On the inner side of the knee a leg brace has a free hinge. You have its thigh half. Datum: hinge axis, y up the thigh, x forward, z away from the leg, z 0 on the leg side.

The shank half turns on yours with a round head of 15 mm radius, from z 4.55 to 10.5. It has a bushing with a 9 mm bore, and a 0.5 mm washer under it. Its flat nose, 12 mm above the axis and in front of it, must meet your half at 4.5 degrees of bend. A screw M6 x 0.75, 8.3 mm long under a 13 mm head, holds the halves together; the head must stop at z 8.6. A 15.9 x 5 mm bar goes up the thigh at x 4.5, flush with z 10.5, on two M5 screws at y 29.5 and 41.5.

Loads are 155 N along the leg and 15 N m at the stop. It should be light and stand sweat. 100 a year.

Light, sweatproof and moderately loaded: titanium grade 2, milled from plate, as 100 a year pay for no die.

The head is a 4 mm leaf under the shank half. A hub of 8.94 mm stands on it and runs in the bushing. It ends at z 8.6, so the screw tightens on the hub and leaves the hinge free. The thread goes through hub and leaf.

Above the head the piece grows to its full 10.5 mm. The step between them is cut at 4.5 degrees and is the stop. The nose presses on it with a lever of about 12.5 mm, so 15 N m make 1,200 N there.

The arm is 21 mm wide, which leaves 2.5 mm of wall on each side of a 16 mm bar pocket. The pocket is 5 mm deep and 27 long, with 2 mm corners for the cutter and a flared mouth. Two M5 threads go through its floor.

The part in build123d (millimetres):

```python
"""Hinge upper."""

import math
from build123d import *

KNEE_STOP = 5
BAR_T = 5
POCKET_W, POCKET_L, POCKET_R, POCKET_MOUTH = 16, 27, 2, 0.5
BAR_HOLES = (8.5, 20.5)  # from the pocket's closed end
BAR_SCREW = 5
LEAD_IN = 0.3
SHIM = 0.5
HINGE_R, HINGE_T, HINGE_ARM_W, HINGE_BAR_X, HINGE_END, HINGE_LEAF, HINGE_NOSE, HINGE_CHAMFER = 15, 10.5, 21, 4.5, 48, 4, 12, 0.6
HINGE_STOP = KNEE_STOP - 0.5  # the locking joint on the knee's outer side stops at 5 degrees; this one meets after it, and so never keeps that lock from catching
HINGE_GAP = 0.3
HINGE_SINK = (13.5, 2.5)
HINGE_HUB_D = 9
PIVOT_PLAY = 0.06
HINGE_PLAY = 0.1
HINGE_THREAD = (6, 0.75)
HINGE_POCKET = HINGE_END - POCKET_L
HINGE_FLOOR = HINGE_T - HINGE_SINK[1]
HINGE_HUB_END = HINGE_FLOOR + SHIM + HINGE_PLAY  # the screw's head seats here, clear of the bushing


def patch(x0, x1, y0, y1, r=0):
    """A rectangle given by its sides."""
    with BuildSketch() as sketch:
        with Locations(((x0 + x1) / 2, (y0 + y1) / 2)):
            RectangleRounded(abs(x1 - x0), abs(y1 - y0), r) if r else Rectangle(abs(x1 - x0), abs(y1 - y0))
    return sketch.sketch


def outline(*points):
    """A closed polygon that faces up, whichever way its points run."""
    area = sum(a[0] * b[1] - a[1] * b[0] for a, b in zip(points, points[1:] + points[:1]))
    with BuildSketch() as sketch:
        Polygon(*(points if area > 0 else points[::-1]), align=None)
    return sketch.sketch


def slab(sketch, z0, z1):
    """A sketch extruded between two levels."""
    with BuildPart() as part:
        extrude(sketch.moved(Pos(0, 0, z0)), amount=z1 - z0, dir=(0, 0, 1))
    return part.part


def turned(*profile):
    """A body of revolution about z from (r, z) corners."""
    with BuildPart() as part:
        with BuildSketch(Plane.XZ):
            add(outline(*profile))
        revolve(axis=Axis.Z)
    return part.part


def nearest(sketch, x, y):
    return sketch.vertices().sort_by_distance((x, y, 0))[0]


def bar_pocket(x, closed, mouth):
    """A pocket for a 16 x 5 system bar, with a lead-in at its mouth."""
    way, half = math.copysign(1, mouth - closed), POCKET_W / 2
    with BuildSketch() as pocket:
        add(patch(x - half, x + half, closed, mouth + 8 * way, POCKET_R))
        add(outline(*[(x + side * (half + out), mouth + way * (out - POCKET_MOUTH)) for side, out in ((-1, 0), (1, 0), (1, 4), (-1, 4))]))
    return pocket.sketch


def bar_holes(x, closed, way):
    return [(x, closed + way * along) for along in BAR_HOLES]


def hinge_arm(way):
    with BuildSketch() as plan:
        Circle(HINGE_R)
        add(patch(HINGE_BAR_X - HINGE_ARM_W / 2, HINGE_BAR_X + HINGE_ARM_W / 2, 0 if way > 0 else HINGE_NOSE, way * HINGE_END))
        fillet(plan.vertices().group_by(Axis.Y)[0 if way < 0 else -1], 1.5)
        fillet(nearest(plan, HINGE_BAR_X - HINGE_ARM_W / 2, way * HINGE_R), 6)
        if way < 0:
            fillet(nearest(plan, math.sqrt(HINGE_R**2 - HINGE_NOSE**2), HINGE_NOSE), 1.5)
    return plan.sketch


def hinge_relief(way):
    """Where the other half lies; on the upper half its edge is the shoulder that the lower half's nose meets."""
    with BuildSketch() as room:
        Circle(HINGE_R + HINGE_GAP)
        add(patch(-30, 30, -30, HINGE_NOSE).rotate(Axis.Z, -HINGE_STOP) if way > 0 else patch(-30, 30, -HINGE_NOSE, 30))
        if way > 0:
            fillet(nearest(room, HINGE_R - 2, HINGE_NOSE - 1), 1.3)
    return room.sketch


def hinge_half(way, z0, z1):
    with BuildPart() as half:
        add(slab(hinge_arm(way), 0, HINGE_T))
        chamfer(half.edges().group_by(Axis.Z)[-1], HINGE_CHAMFER)
        add(slab(hinge_relief(way), z0, z1), mode=Mode.SUBTRACT)
        add(slab(bar_pocket(HINGE_BAR_X, way * HINGE_POCKET, way * HINGE_END), HINGE_T - BAR_T, HINGE_T), mode=Mode.SUBTRACT)
        with Locations(*bar_holes(HINGE_BAR_X, way * HINGE_POCKET, way)):
            Hole(BAR_SCREW / 2)
    return half.part


with BuildPart() as half:
    add(hinge_half(1, HINGE_LEAF, HINGE_T))
    r = (HINGE_HUB_D - PIVOT_PLAY) / 2
    add(turned((0, HINGE_LEAF), (r, HINGE_LEAF), (r, HINGE_HUB_END - LEAD_IN), (r - LEAD_IN, HINGE_HUB_END), (0, HINGE_HUB_END)))
    Hole(HINGE_THREAD[0] / 2)

result = half.part
```
